- Moving plate of a lifting axis: it joins guide blocks and ball nut to the two bars that carry a glue head.
- Datum: middle of the lower edge, on the plane of the block faces; x across, z up, y forward.
- Four blocks at x ±30.5, z 22.5 and 61.5; M3 threads 20 across by 15 up, 3.5 deep.
- Nut block: M4 threads at x ±10, z 8.
- Bars on the front, 11 wide, at x ±46.5, with M4 screws at z 6, 46 and 78.
- A fixed cover lies at y 9.
- Travel 130 plus 5 free at each end, in a housing 264 long with a 20 mm buffer at both ends.
- Home flag on the top edge: M3 at x −24 and −17.
- Load: 133 N down and 12 N m forward, taken about the ball screw's axis.
- Make 200 a year.

Height and thickness come from the space: 264 − 40 − 130 − 10 leaves 84 mm, and 9 mm in front of the blocks allows an 8 mm plate with 1 mm of air. It is 104 mm wide, out to the outer faces of the bars.

It is a flat plate of 6061, milled. All screws into blocks and nut go in from the front and must end up flush, because the bars lie over some of them and the cover is close. The M3 counterbores are 3.1 mm deep for a 3 mm head. That leaves 4.9 mm of metal, so an 8 mm screw enters its block by 3.1 mm without touching bottom.

The bars screw into threads through the full 8 mm. The forward moment becomes 12 / 0.039 = 308 N on the upper pair of blocks, 154 N each.

The part in CadQuery (millimetres):

```python
"""Z slider. Origin, x and z are the brief's, but y runs backward here: the front face lies at y = -8."""

import cadquery as cq

PITCH = {3: 0.5, 4: 0.7, 5: 0.8, 6: 1.0}
CLEAR = {3: 3.4, 4: 4.5, 5: 5.5, 6: 6.6}
COUNTERBORE = {3: 6, 4: 7.5, 5: 9.5}
RAIL_12 = dict(w=12, h=8, pitch=25, length=245, top=13, gap=3, block=(34.7, 27), holes=(15, 20), deep=3.5)  # MGN12C
CARRIAGE_T = 8
BLOCK_GRIP, CLAMP_GRIP = 4.9, 3.5  # metal under the screw heads
BUFFER_L = 20
OVERRUN = 5
FLAG_SCREWS = (8, 15)
Z_BOTTOM = 284
Z_CAP_T = 10
Z_HOUSING_L = 264
Z_RAIL_X = 30.5
Z_HOUSING_Z = Z_BOTTOM + Z_CAP_T
Z_PLATE_Z = Z_HOUSING_Z + Z_HOUSING_L
SLIDER_W, SLIDER_L, SLIDER_BLOCK_Z = 104, 84, 19.5
SLIDER_Z = Z_PLATE_Z - BUFFER_L - OVERRUN - SLIDER_L
Z_SENSOR_X = -32
NUT_BLOCK_SCREWS = [(-10, 8), (10, 8)]
CHEEK_X = 46.5
CHEEK_SCREW_Z = (455, 495, 527)


def corners(a, b, at=(0, 0)):
    return [(at[0] + i * a / 2, at[1] + j * b / 2) for i in (-1, 1) for j in (-1, 1)]


Z_BLOCKS = corners(2 * Z_RAIL_X, 2 * SLIDER_BLOCK_Z, (0, SLIDER_L / 2))
Z_BLOCK_SCREWS = [p for at in Z_BLOCKS for p in corners(*RAIL_12["holes"][::-1], at)]

front = cq.Workplane("XZ", origin=(0, -CARRIAGE_T, 0))
top = cq.Workplane("XY", origin=(Z_SENSOR_X, -CARRIAGE_T / 2, SLIDER_L))
flag_screws = [(x, 0) for x in FLAG_SCREWS]

slider = (
    cq.Workplane("XZ")
    .box(SLIDER_W, SLIDER_L, CARRIAGE_T, centered=(True, False, False))
    .copyWorkplane(front)
    .pushPoints(Z_BLOCK_SCREWS)
    .cboreHole(CLEAR[3], COUNTERBORE[3], CARRIAGE_T - BLOCK_GRIP)
    .copyWorkplane(front)
    .pushPoints(NUT_BLOCK_SCREWS)
    .cboreHole(CLEAR[4], COUNTERBORE[4], CARRIAGE_T - CLAMP_GRIP)
    .copyWorkplane(front)
    .pushPoints([(s * CHEEK_X, z - SLIDER_Z) for s in (-1, 1) for z in CHEEK_SCREW_Z])
    .hole(4)
    # A blind thread over its tap drill.
    .copyWorkplane(top)
    .pushPoints(flag_screws)
    .hole(3, 4.8)
    .copyWorkplane(top)
    .pushPoints(flag_screws)
    .hole(3 - PITCH[3], 4.8 + 2 * PITCH[3])
)

result = slider
```
